- Keeps a loosened lane from sliding off the end of its beam while a fitter resets a stone clamp.
- The beam is 100 mm wide and 80 mm high. Its end is closed by a plate with two M8 threads, 25 mm to either side of the centre, at mid-height.
- The lane hangs on a sleeve round the beam, 104 mm wide inside and 120 mm outside. The sleeve's lower wall is 8 mm thick and touches the beam's underside while the lane is clamped. A loosened lane sinks by 2 mm.
- It must come off with hand tools, so that a lane can be exchanged.
- A lane with its jaws weighs about 60 kg and is pushed by hand.
- Number needed: 120 a year.

The stop only has to be larger than the sleeve's opening. I make it 120 mm wide, as wide as the sleeve outside, so it covers both side walls by their full 8 mm. At 96 mm high it reaches 8 mm below the beam and covers 6 mm of the lower wall as well when the loosened lane has sunk, without standing out to catch on anything.

A push by hand on 60 kg is a light load, and 6 mm of S235 is plenty. The sleeve pushes the stop away from the beam, so the plate bends at its screws, 31 mm from the middle of a side wall. Even 500 N on one side wall makes only 500 x 31 = 15,500 N mm there. On a section of (96 - 9) x 6² / 6 = 522 mm³ that is 30 N/mm², against a yield point of 235.

Two 9 mm holes, 50 mm apart, take M8 screws into the beam's end. Two screws also keep the plate from turning, which one wouldn't. A laser cuts outline and holes in one go, with corners of 8 mm radius. Its edges are still sharp, so they are deburred all round before painting, or they would cut hands.

The model, in build123d:

```python
"""Lane stop."""

from build123d import *

CLEAR = {5: 5.5, 6: 6.6, 8: 9, 10: 11, 12: 13.5, 14: 15.5, 16: 17.5, 20: 22, 24: 26}  # ISO 273 clearance holes


def row(count, pitch, middle=0):
    return [middle + (k - (count - 1) / 2) * pitch for k in range(count)]


CROSS_H = 80
LANE_STOP_T = 6
LANE_STOP_SCREWS = [(x, 0) for x in row(2, 50)]
SLEEVE_W = 120
SLEEVE_WALL = 8


def drill(d, places, depth=None):
    with Locations(*places):
        Hole(d / 2, depth)


with BuildPart() as stop:
    with BuildSketch():
        RectangleRounded(SLEEVE_W, CROSS_H + 2 * SLEEVE_WALL, SLEEVE_WALL)
    extrude(amount=LANE_STOP_T)
    drill(CLEAR[8], LANE_STOP_SCREWS)

result = stop.part
```
